- Carries an ultrasonic sensor that looks straight down at solar glass and warns a robot of the row's end.
- Datum: on an upright chassis plate, level with the sensor's lower face and in line with its axis.
- The sensor's axis is 25 mm out from the plate. Thread M18 x 1, 62 mm long; its 24 mm hexagon collar rests 19 mm above the datum, and a 24 mm nut, 4 mm thick, goes on from below.
- Tapped M5 holes in the plate at ±7 mm, 90 mm up.
- From 26 to 82 mm up the plate has a notch for a ratchet, which must be free once the bracket is off.
- A hand may lean on the sensor with 100 N.
- Outdoors. 1,200 a year.

The screws sit above the notch and the sensor below it, so the bracket is a tall angle that bridges the notch. Two screws take bracket and sensor off together, and the ratchet has its way.

The shelf's top is 19 mm up, where the sensor's collar rests, and it has an 18.5 mm hole. The wall rises to 97 mm. At 25 mm from the plate the collar's corners clear the wall by 8 mm. The angle is 26 mm wide, just more than the nut's 24 mm across flats.

I choose 3 mm 5052, laser-cut with a single bend. 100 N at 23.5 mm from the wall's middle gives 2.35 N m. Across the two screw holes, where 15 mm of width is left, that is at most 104 MPa, about half of what the sheet yields at. It is anodised.

CAD program (build123d, mm):

```python
"""Sensor bracket."""

import math
from build123d import *

SENSOR_V = -25
SENSOR_SHELF, BRACKET_T, BRACKET_W, BRACKET_HOLES = 16, 3, 26, [(-7, 90), (7, 90)]  # from the transducer
CLEAR = {3: 3.4, 4: 4.5, 5: 5.5, 6: 6.6}
SENSOR_HOLE = 18.5  # for M18 x 1 sensors
ADD = Mode.ADD
CUT = Mode.SUBTRACT


def corner(before, at, after, radius):
    """Start, middle and end of the arc that rounds a corner."""
    back, ahead = (before - at).normalized(), (after - at).normalized()
    half = math.radians(back.get_angle(ahead)) / 2
    reach = radius / math.tan(half)
    return at + back * reach, at + (back + ahead).normalized() * (radius / math.sin(half) - radius), at + ahead * reach


def outline(corners):
    """A closed sketch through corners (a, b), or (a, b, radius) where they are rounded."""
    if sum(p[0] * q[1] - q[0] * p[1] for p, q in zip(corners, [*corners[1:], corners[0]])) < 0:
        corners = corners[::-1]
    points = [Vector(*p[:2]) for p in corners]
    turns = [corner(points[k - 1], p, points[(k + 1) % len(points)], c[2]) if len(c) > 2 else (p,) for k, (p, c) in enumerate(zip(points, corners))]
    with BuildSketch() as sketch:
        with BuildLine():
            for turn, following in zip(turns, [*turns[1:], turns[0]]):
                if len(turn) == 3:
                    ThreePointArc(*turn)
                if (following[0] - turn[-1]).length > 1e-6:
                    Line(turn[-1], following[0])
        make_face()
    return sketch.sketch


def circles(places, d):
    with BuildSketch() as sketch:
        with Locations(*places):
            Circle(d / 2)
    return sketch.sketch


def bent(path, t, radius):
    """The section of a bent sheet: one face runs along path, the metal lies to its left. A third number is that bend's own inside radius."""
    points = [Vector(*p[:2]) for p in path]
    ways = [(b - a).normalized() for a, b in zip(points, points[1:])]
    face, back = [], []
    for k, p in enumerate(points):
        into, out = ways[max(k - 1, 0)], ways[min(k, len(ways) - 1)]
        q = p + Vector(-into.Y - out.Y, into.X + out.X) * (t / (1 + into.dot(out)))
        inside = path[k][2] if len(path[k]) > 2 else radius
        radii = ((), ()) if k in (0, len(ways)) else ((inside + t,), (inside,)) if into.cross(out).Z > 0 else ((inside,), (inside + t,))
        face.append((p.X, p.Y, *radii[0]))
        back.append((q.X, q.Y, *radii[1]))
    return outline(face + back[::-1])


def along_x(sketch, x0, x1, mode=ADD):
    """Extrudes a sketch in (y, z)."""
    extrude(Plane.YZ.offset(x0) * sketch, x1 - x0, dir=(1, 0, 0), mode=mode)


def along_y(sketch, y0, y1, mode=ADD):
    """Extrudes a sketch in (x, z)."""
    extrude(Plane.XZ.offset(-y0) * sketch, y1 - y0, dir=(0, 1, 0), mode=mode)


def along_z(sketch, z0, z1, mode=ADD):
    """Extrudes a sketch in (x, y)."""
    extrude(Plane.XY.offset(z0) * sketch, z1 - z0, dir=(0, 0, 1), mode=mode)


t, half = BRACKET_T, BRACKET_W / 2
with BuildPart() as bracket:
    along_x(bent([(SENSOR_V - 15, SENSOR_SHELF), (0, SENSOR_SHELF), (0, BRACKET_HOLES[0][1] + 7)], t, t), -half, half)
    along_y(circles(BRACKET_HOLES, CLEAR[5]), -t, 0, CUT)
    along_z(circles([(0, SENSOR_V)], SENSOR_HOLE), SENSOR_SHELF, SENSOR_SHELF + t, CUT)

result = bracket.part
```
